Inside a robot's elbow, a drive tube needs its rear bearing held between two belt pulleys. Take the tube's axis and the bearing's middle as datum. The bearing is a 6804 (20 × 32 × 7 mm); the tube is held lengthwise at its other end. The pulleys, 43 mm across, begin 6.5 mm ahead and 6.5 mm behind; the rear one is 13 mm wide and goes on after this part. The housing offers a flat machined wall 46 mm to the side of the axis, from 37 mm behind to 4.5 mm ahead, where a pocket begins, and from 42 mm below to 19 mm above, where a motor's sliding bracket begins. The belts pull with about 130 N away from the wall and 230 N downwards. 60 a year.

Only 13 mm is free between the pulleys, so the bearing sits in a 9 mm plate, which leaves 2 mm on each side. The plate is too thin to stand on its edge, so a 10 mm sole runs 31 mm back along the wall, under the rear pulley. The sole's top is 36 mm from the axis and the pulley's rim 21.6 mm, so 14 mm stays free.

Two M6 screws hold the sole down. Two 6 mm dowels, reamed in place with the bore lined up, keep the bearing true to the tube against the belts' downward pull. The bore is 32.02 mm, so the outer ring can float lengthwise, as the tube is already held at its other end.

The plate widens towards the sole, where the bending is greatest. It is milled from a 6061 block, foot upwards; the loads are small and 60 a year do not pay for a casting.

The part in FreeCAD (millimetres):

```python
"""Tube support. x points away from the wall, y up and z forward along the tube's axis; the bearing's middle lies at z = 127.5."""

import FreeCAD as App
import Part
from FreeCAD import Vector

PLAY = 0.04
SLIDING = 0.02  # clearance of a bearing's ring that floats or is bonded
CLEARANCE = {3: 3.4, 4: 4.5, 5: 5.5, 6: 6.6, 8: 9, 10: 11, 12: 13.5}
B6804 = (20, 32, 7, 23.8)
ELBOW_INNER = -46
GUIDE_PIN = (6, 14, 8)
SUPPORT, SUPPORT_FOOT, SUPPORT_SOLE, SUPPORT_SPAN = (123, 132), 92, 10, (-40, 15)  # it carries the drive tube's rear bearing, between two belt pulleys
SUPPORT_SCREWS, SUPPORT_DOWELS = [(-114, -31), (-99, 7)], [(-99, -31), (-115, -13)]  # (-z, y)


def pad(points, z0, z1):
    """Extrudes an outline from z0 to z1."""
    corners = [Vector(x, y, z0) for x, y in points]
    face = Part.Face(Part.makePolygon(corners + corners[:1]))
    return face.extrude(Vector(0, 0, z1 - z0))


def holes(d, x0, x1, at):
    return [Part.makeCylinder(d / 2, x1 - x0, Vector(x0, y, -u), Vector(1, 0, 0)) for u, y in at]


def seat(d, mouth, floor, lead=0.8):
    """A bore with a lead-in."""
    bore = Part.makeCylinder(d / 2, mouth - floor, Vector(0, 0, floor))
    return [bore, Part.makeCone(d / 2, d / 2 + lead, lead, Vector(0, 0, mouth - lead))]


sole = ELBOW_INNER + SUPPORT_SOLE
part = pad([(ELBOW_INNER, SUPPORT_SPAN[0]), (sole, SUPPORT_SPAN[0]), (22, -16), (22, 12), (12, 22), (-12, 22), (ELBOW_INNER, SUPPORT_SPAN[1])], *SUPPORT)
foot = Part.makeBox(SUPPORT_SOLE, SUPPORT_SPAN[1] - SUPPORT_SPAN[0], SUPPORT[0] - SUPPORT_FOOT, Vector(ELBOW_INNER, SUPPORT_SPAN[0], SUPPORT_FOOT))
part = part.fuse(foot).removeSplitter()

cuts = seat(B6804[1] + SLIDING, *SUPPORT[::-1], lead=0.5)
cuts += holes(CLEARANCE[6], ELBOW_INNER, sole, SUPPORT_SCREWS)
cuts += holes(GUIDE_PIN[0] + PLAY, ELBOW_INNER, sole, SUPPORT_DOWELS)
for tool in cuts:
    part = part.cut(tool)

result = part.removeSplitter()
Part.show(result)
```
